Design the cover for the cable side of a robot's forearm. Behind it, the last motor's cable and an air hose run into the wrist.

Datum: the wrist joint's axis and the forearm's flat side face.
- The face is 84 mm high. It ends in a half circle of 42 mm radius about the axis, and reaches back to 238 mm behind it.
- A cable connector stands 9.2 mm off the face, from 81 to 107 mm behind the axis. Cable and hose stay within 9 mm.
- A small access hole, 51 mm behind the axis and 4 below it, is closed by a bought push-in plug: head 12 mm, bore 8.
- A foam gasket of 2 mm, to be squeezed to 1.4, seals the rim.
- The cover may stand out by 25 mm at most.
- Twelve a year; no mould can be paid for.

With moulding ruled out, sintered nylon gives the crowned shell directly. Walls are 2.5 mm, down to about 1.2 in the shallow dishes where nothing backs them, and the outside is painted.

The outline matches the face, 280 x 84 mm. Over most of its length the cover stands about 13 mm off the face, which leaves roughly 11 inside, enough for the connector's 9.2. A low bulge over the rear half rises to about 22 mm.

A rim this long needs even pressure on the foam, so there are eight M3 screws: one at each end and three along each edge. Each passes a collar 1.4 mm high that rests on the forearm and sets the gasket's squeeze.

The access hole lies in a shallow round dish of 26 mm. There the wall is thickened from inside, so that the plug has a flat seat and enough depth to grip in the 8 mm hole.

The model, in CadQuery:

```python
"""Forearm cable cover.

The wrist joint's axis is at x = 351, z = 0, and the forearm's side face at y = -47; z is up.
The cover is built for the opposite side, at y = 47, and mirrored at the end.
"""

import math
import cadquery as cq

CLEAR = 3.4
SINK = 6.5  # counterbores
FORE_L = 435
J4_SEAM = 84  # J3 to the forearm's rear face
WRIST_X = FORE_L - J4_SEAM
FACE = 47
COVER_WALL = 2.5
COVER_LEAN = 0.3
COVER_FLOOR = 3.2
GASKET = 1.4
COVER_STOP = 5.4
FORE_COVER = [(125, -30, 12), (WRIST_X, 0, 42), (125, 30, 12)]
FORE_CROWN = [(105, 56, 0, 300), (150, 59.5, 0, 300), (260, 60.5, 0, 300), (350, 60.5, 0, 300), (400, 58, 0, 300)]
FORE_BULGE = [(130, -24, 8), (264, -25, 7), (238, -14, 20), (198, -2, 26), (130, 24, 8)]
FORE_BULGE_CROWN = [(115, 60, 0, 200), (160, 68, 0, 200), (215, 68.5, 0, 200), (280, 63, 0, 200)]
FORE_SCREWS = [(119, 0), (204, 37), (204, -37), (276, 37), (276, -37), (351, 37), (351, -37), (388, 0)]
FORE_DOTS, FORE_DISH, DISH_SEAT, GAUGE_PLUG = [(246, 23), (270, 22)], (300, -4, 26), 59, (12, 8, 3)  # the last holds the head, bore and depth of the access hole's plug


def polar(radius, degrees):
    return radius * math.cos(math.radians(degrees)), radius * math.sin(math.radians(degrees))


def outline(circles, y, inset=0.0):
    """The wire of the tangents round the circles, given as x, z, radius, at y and drawn in by inset."""
    normals = [
        math.degrees(math.atan2(b[1] - a[1], b[0] - a[0]) - math.acos((a[2] - b[2]) / math.dist(a[:2], b[:2])))
        for a, b in zip(circles, [*circles[1:], circles[0]])
    ]

    def on(circle, angle):
        dx, dz = polar(circle[2] - inset, angle)
        return cq.Vector(circle[0] + dx, y, circle[1] + dz)

    edges = []
    for k, circle in enumerate(circles):
        start, end = normals[k - 1], normals[k]
        sweep = (end - start) % 360
        edges.append(cq.Edge.makeThreePointArc(on(circle, start), on(circle, start + sweep / 2), on(circle, end)))
        edges.append(cq.Edge.makeLine(on(circle, end), on(circles[(k + 1) % len(circles)], end)))
    return cq.Wire.assembleEdges(edges)


def crown(rows, inset=0.0):
    """A crowned body through circles, each given by its station along x, its height in y, its middle and its radius."""
    wires = [
        cq.Workplane(cq.Plane((station, height - r, middle), (0, -1, 0), (1, 0, 0))).circle(r - inset).val()
        for station, height, middle, r in rows
    ]
    return cq.Solid.makeLoft(wires, False)


def pad(circles, rows, y0, inset=0.0):
    """An outline that rises from y0, leaning in, to a crown."""
    top = max(row[1] for row in rows) + 1
    lean = COVER_LEAN * (top - y0)
    leaning = [(x, z, max(r, 0.1 + lean + COVER_WALL)) for x, z, r in circles]
    body = cq.Solid.makeLoft([outline(circles, y0, inset), outline(leaning, top, inset + lean)], True)
    return cq.Workplane(obj=body).intersect(cq.Workplane(obj=crown(rows, inset)))


def pins(places, d, y0, y1):
    """Round pins from y0 to y1 at each x, z."""
    return cq.Workplane("XZ", origin=(0, y0, 0)).pushPoints(places).circle(d / 2).extrude(y0 - y1)


def dish(outer, x, z, d):
    """The cutter of a shallow dish in the cover's outside."""
    line = cq.Edge.makeLine(cq.Vector(x, 0, z), cq.Vector(x, 100, z))
    y = max(v.Y for v in line.intersect(outer.val()).Vertices())
    return (
        cq.Workplane("XY", origin=(x, y - 1.3, z))
        .polyline([(0, 0), (0.3 * d, 0), (d / 2, 1.3), (d / 2 + 0.5, 3), (0, 3)])
        .close()
        .revolve(360, (0, 0, 0), (0, 1, 0))
    )


seat = FACE + GASKET
outer = pad(FORE_COVER, FORE_CROWN, seat).union(pad(FORE_BULGE, FORE_BULGE_CROWN, seat + 5))
room = pad(FORE_COVER, FORE_CROWN, seat - 0.5, COVER_WALL).union(pad(FORE_BULGE, FORE_BULGE_CROWN, seat + 4, COVER_WALL))

cover = (
    outer.cut(room.cut(pins(FORE_SCREWS, 9, FACE - 1, FACE + 39)))  # leaves a boss at each screw
    .union(pins(FORE_SCREWS, COVER_STOP, FACE, seat + 1))
    .cut(pins(FORE_SCREWS, CLEAR, FACE, seat + 40))
    .cut(pins(FORE_SCREWS, SINK, seat + COVER_FLOOR, seat + 40))
)

# shallow dishes
for x, z, d in [(x, z, 8) for x, z in FORE_DOTS] + [FORE_DISH]:
    cover = cover.cut(dish(outer, x, z, d))

# the access hole and the seat of its plug
head, hole, thick = GAUGE_PLUG
access = [FORE_DISH[:2]]
cover = (
    cover.union(pins(access, head + 4, DISH_SEAT - thick, DISH_SEAT - 0.5))
    .cut(pins(access, head + 1, DISH_SEAT, DISH_SEAT + 3))
    .cut(pins(access, hole, DISH_SEAT - thick, DISH_SEAT))
)

result = cover.mirror("XZ")
```
